When a grill's lid opens, its warming rack is guided by a swinging link at each side. Design that link.

- Lower end: turns in a 5.4 mm hole through the firebox's side wall, which is 5 mm thick. Datum is the hole's axis at the wall's inner face.
- Upper end: turns on a 6.35 mm pin parallel to the hole, 144.8 mm away. It must sit between 21 and 29 mm in from the datum, between a clip and the rack's frame.
- It swings through about 77°.
- Load: up to 51 N of compression between the two axes, with the lid shut.
- It is hooked into the wall from inside, without tools, before the pin goes in.
- Hot air, grease, outdoor storage. 4,000 a year, two per grill.

Because the pin end sits about 25 mm inboard of the wall, the link leans inward and the load bends it. At the wall the moment is 51 × 25 = 1,275 N·mm. In 4.76 mm wire (10.6 mm³) that is 120 MPa, below the roughly 205 MPa at which annealed stainless 304 yields cold. But the load comes with the lid shut, in hot air, and at 300 °C annealed 304 yields at only 110 to 130 MPa, which leaves no margin. The wire must therefore be ordered cold drawn, with a yield strength of at least 350 MPa cold, most of which it keeps at that heat.

One bent wire needs no separate pivot. Its lower end turns outward as a 20 mm foot that passes through the wall and about 10 mm beyond. The clip and the rack's frame leave the upper end too little side play for the foot to come out.

The leg leans 20.5 mm over its length, so the eye sits 8° out of square to the pin. The eye's 6.84 mm opening still clears the 6.35 mm pin at that angle. Bend and eye share one 5.8 mm centreline radius. The wire is bent, deburred and tumbled.

The part in CadQuery (millimetres):

```python
"""Rack link.

The origin is the corner where the centrelines of foot and leg meet: on the hole's axis,
4.6 mm in from the wall's inner face. X points out through the wall, Y towards the pin.
"""

from math import cos, radians, sin, asin, tan
import cadquery as cq

WIRE_D, EYE_R = 4.76, 5.8
LINK_FOOT = (127, 271)
LINK_HEAD = (43, 389)  # with the lid ajar
LINK_SPLAY = 20.5
LINK_L = (cq.Vector(LINK_HEAD) - cq.Vector(LINK_FOOT)).Length


def eye(start, heading, centre, angle=270):
    """Three points of a wire's end that curls about centre."""
    out = start - centre
    ahead = heading.normalized() * out.Length
    return [centre + out * cos(radians(a)) + ahead * sin(radians(a)) for a in (0, angle / 2, angle)]


def link_path():
    centre = cq.Vector(-LINK_SPLAY, LINK_L, 0)
    off = asin(EYE_R / centre.Length)
    start = (centre * cos(off) + cq.Vector(0, 0, centre.Length * sin(off))) * cos(off)

    # the bend between the foot and the shank, its corner at the origin
    foot, shank = cq.Vector(1, 0, 0), start.normalized()
    half = foot.getAngle(shank) / 2
    setback = EYE_R / tan(half)
    bend = [
        foot * setback,
        (foot + shank).normalized() * (EYE_R / sin(half) - EYE_R),
        shank * setback,
    ]

    return cq.Wire.assembleEdges(
        [
            cq.Edge.makeLine(cq.Vector(20, 0, 0), bend[0]),
            cq.Edge.makeThreePointArc(*bend),
            cq.Edge.makeLine(bend[2], start),
            cq.Edge.makeThreePointArc(*eye(start, start, centre)),
        ]
    )


path = cq.Workplane(obj=link_path())

result = cq.Workplane("YZ", origin=(20, 0, 0)).circle(WIRE_D / 2).sweep(path)
```
